Two PTFE rings seal a sliding 3.5 mm needle in a foam gun. We need the part that squeezes them and lets the user take up wear.

Measured from the gland's floor, along the needle:
- the rings are 6 mm outside and fill the first 4 mm;
- the 6 mm gland bore ends at 4.7 mm;
- the body's 7 x 0.75 thread is full from 5.9 mm to the body's face at 14 mm;
- the part's outer end lies at 17.5 mm when new, where it stops the trigger's forward swing.

Requirements:
- 0.7 mm of take-up, with a spanner from the side;
- room at the outer end: 8.5 mm above the needle's axis;
- the needle must pass without rubbing;
- the rings must hold 10 bar;
- dry in normal use, but acetone may splash it;
- yearly need: 50,000.

Access is only from the side and the needle runs through the middle, so this is a hollow screw with an outside hexagon. It is turned from 8 mm C360 brass hexagon bar, which needs no milling for the flats, and lacquered. The lacquer must be a stoved epoxy, since acetone dissolves the air-drying acrylic and cellulose ones.

The plain nose is 5.9 mm across, a close fit in the 6 mm gland, so the PTFE can't creep past it easily. It is 3.6 mm long. The full thread begins 8.1 mm from the gland's floor, and after 0.7 mm of take-up it is still 1.5 mm short of where the body's full thread starts. The screw therefore always bears on the rings and not on the end of the tapping.

The head is 2.8 mm thick and starts 0.7 mm off the body's face, which gives the take-up. An undercut beneath it clears the thread's end. The 3.7 mm bore leaves 0.1 mm round the needle, so the rings do the guiding.

CAD program (FreeCAD, mm):

```python
"""Packing screw. The needle runs along z, and the gland's floor is at z = 22.5."""

import math

import FreeCAD as App
import Part
from FreeCAD import Vector

NEEDLE_D = 3.5
NEEDLE_HOLE, GLAND_D, PACKING_X, PACKING_T = NEEDLE_D + 0.2, 6, 22.5, 2  # two PTFE rings in a reamed gland
PACKING_THREAD = (7, 0.75)
PACKING_THREAD_X = 28.4
PACKING_SCREW_AF, PACKING_SCREW_HEAD, PACKING_SCREW_X = 8, 2.8, 37.2  # bears on the packing, with 0.7 left to take up wear


def relief(thread):
    """Diameter of the undercut behind an outside thread."""
    return round(thread[0] - 1.4 * thread[1], 1)


def round_solid(*points):
    """A solid of revolution whose outline runs through (diameter, z) corners."""
    corners = [(0, points[0][1]), *points, (0, points[-1][1])]
    outline = [Vector(0, d / 2, z) for d, z in corners]
    face = Part.Face(Part.makePolygon(outline + outline[:1]))
    return face.revolve(Vector(0, 0, 0), Vector(0, 0, 1), 360)


def hexagon(across_flats, start, end):
    radius = across_flats / 2 / math.cos(math.radians(30))
    corners = [
        Vector(radius * math.cos(math.radians(a)), radius * math.sin(math.radians(a)), start)
        for a in range(0, 360, 60)
    ]
    face = Part.Face(Part.makePolygon(corners + corners[:1]))
    return face.extrude(Vector(0, 0, end - start))


GLAND_NOSE = [(GLAND_D - 0.1, PACKING_X + 2 * PACKING_T), (GLAND_D - 0.1, PACKING_THREAD_X + 1.7), (PACKING_THREAD[0], PACKING_THREAD_X + 2.2)]  # fully taken up, the thread stays clear of the tap's run-out

nose, head_end = GLAND_NOSE[0][1], PACKING_SCREW_X + PACKING_SCREW_HEAD
screw = round_solid(
    *GLAND_NOSE,
    (PACKING_THREAD[0], PACKING_SCREW_X - 1.5),
    (relief(PACKING_THREAD), PACKING_SCREW_X - 1.5),
    (relief(PACKING_THREAD), PACKING_SCREW_X),
    (PACKING_SCREW_AF + 0.8, PACKING_SCREW_X),
    (PACKING_SCREW_AF + 0.8, head_end - 0.4),
    (PACKING_SCREW_AF, head_end),
)
screw = screw.common(hexagon(PACKING_SCREW_AF, nose, head_end))
screw = screw.cut(Part.makeCylinder(NEEDLE_HOLE / 2, head_end - nose, Vector(0, 0, nose)))

result = screw
Part.show(result)
```
